Inside a wheel motor, a wound stator must be held on a fixed axle. Please design the piece between them; we build 1,200 motors a year.

Lengths run along the axle from the wheel's middle plane, outward positive. The stator's steel stack has an 88 mm bore, lies from −8 to 14 and weighs 0.85 kg with its coils. It is pressed on from the inner side and needs a stop at 14. Beyond that end the coils stand out 5.5 mm, starting at radius 48.6.

The axle's seat is 20 mm across over the same length, ends at a 23 mm collar at −8 and has a 6 × 6 × 16 key.

Torque is 14 N m in both directions. The motor runs hot, and the stack may not creep.

Filling the space between 20 and 88 mm with solid metal would waste weight in every wheel, so I use a hub, a thin web and a rim. That shape casts well: A356 in a gravity die, with the fits machined afterwards.

The web is 4 mm thick with six 17 mm windows. Between them 77 mm of web remain, and 14 N m at radius 28.5 shears it with under 2 MPa.

The rim is turned to 88.08 and knurled, so the stack is both pressed and gripped. A lip 2 mm high stops the stack at 14. It reaches radius 46, clear of the coils.

The 32 mm hub is 22 long, the full seat, with a broached keyway. The key's 10 mm straight part bears about 2.5 mm deep: 1,400 N / 25 = 56 MPa, which the alloy stands. The key doesn't hold the hub along the axle, so the bore is bonded to the seat with heat-resistant retaining compound. This keeps the hub against the collar and stops it rocking on the key when the torque reverses.

CAD program (FreeCAD, mm):

```python
"""Stator carrier."""

import math

import FreeCAD as App
import Part
from FreeCAD import Vector

PRESS = 0.08
LEAD_IN = 0.6
STATOR_BORE = 88
STACK_FROM, STACK_TO = -8, 14
CARRIER_BORE = 20
KEY = 6
HUB_KEYWAY = 12.8
STACK_MID = (STACK_FROM + STACK_TO) / 2


def half_section(points, rounded=None):
    """A turned piece's section from (radius, z) corners; rounded gives some corners a radius."""
    corners = [Vector(r, 0, z) for r, z in points]
    radii = {corner % len(points): radius for corner, radius in (rounded or {}).items()}
    turns = []
    for i, corner in enumerate(corners):
        if i not in radii:
            turns.append([corner])
            continue
        radius = radii[i]
        back = (corners[i - 1] - corner).normalize()
        ahead = (corners[(i + 1) % len(corners)] - corner).normalize()
        half_angle = back.getAngle(ahead) / 2
        setback = radius / math.tan(half_angle)
        middle = corner + (back + ahead).normalize() * (radius / math.sin(half_angle) - radius)
        turns.append([corner + back * setback, middle, corner + ahead * setback])
    edges = []
    for i, turn in enumerate(turns):
        edges.append(Part.LineSegment(turns[i - 1][-1], turn[0]).toShape())
        if len(turn) == 3:
            edges.append(Part.Arc(*turn).toShape())
    return Part.Face(Part.Wire(edges))


CARRIER_LIP, CARRIER_WEB, CARRIER_HUB = 5, 4, 32
CARRIER_WINDOWS, CARRIER_WINDOW_R, CARRIER_WINDOW_D = 6, 28.5, 17
CARRIER_D, CARRIER_STOP = STATOR_BORE + PRESS, 2  # knurled


def stator_carrier_section():
    rim, bore, hub, end = CARRIER_D / 2, CARRIER_BORE / 2, CARRIER_HUB / 2, STACK_TO + CARRIER_LIP
    low, high = STACK_MID - CARRIER_WEB / 2, STACK_MID + CARRIER_WEB / 2
    inner = [(bore + LEAD_IN, STACK_FROM), (hub, STACK_FROM), (hub + 0.4, low), (rim - 3.4, low), (rim - 3, STACK_FROM)]
    seat = [(rim - LEAD_IN, STACK_FROM), (rim, STACK_FROM + LEAD_IN), (rim, STACK_TO), (rim + CARRIER_STOP, STACK_TO), (rim + CARRIER_STOP - 0.1, end)]
    outer = [(rim - 2.9, end), (rim - 3.4, high), (hub + 0.4, high), (hub, STACK_TO), (bore, STACK_TO), (bore, STACK_FROM + LEAD_IN)]
    return half_section(inner + seat + outer, {2: 1.5, 3: 1.5, -5: 1.5, -4: 1.5})


def carrier_windows():
    windows = []
    for i in range(CARRIER_WINDOWS):
        angle = 2 * math.pi * i / CARRIER_WINDOWS
        base = Vector(CARRIER_WINDOW_R * math.cos(angle), CARRIER_WINDOW_R * math.sin(angle), STACK_MID - CARRIER_WEB / 2)
        windows.append(Part.makeCone(CARRIER_WINDOW_D / 2, CARRIER_WINDOW_D / 2 - 0.2, CARRIER_WEB, base))
    return windows


carrier = stator_carrier_section().revolve(Vector(0, 0, 0), Vector(0, 0, 1), 360)
for window in carrier_windows():
    carrier = carrier.cut(window)
keyway = Part.makeBox(HUB_KEYWAY, KEY, STACK_TO - STACK_FROM, Vector(0, -KEY / 2, STACK_FROM))
carrier = carrier.cut(keyway)

result = carrier
Part.show(result)
```
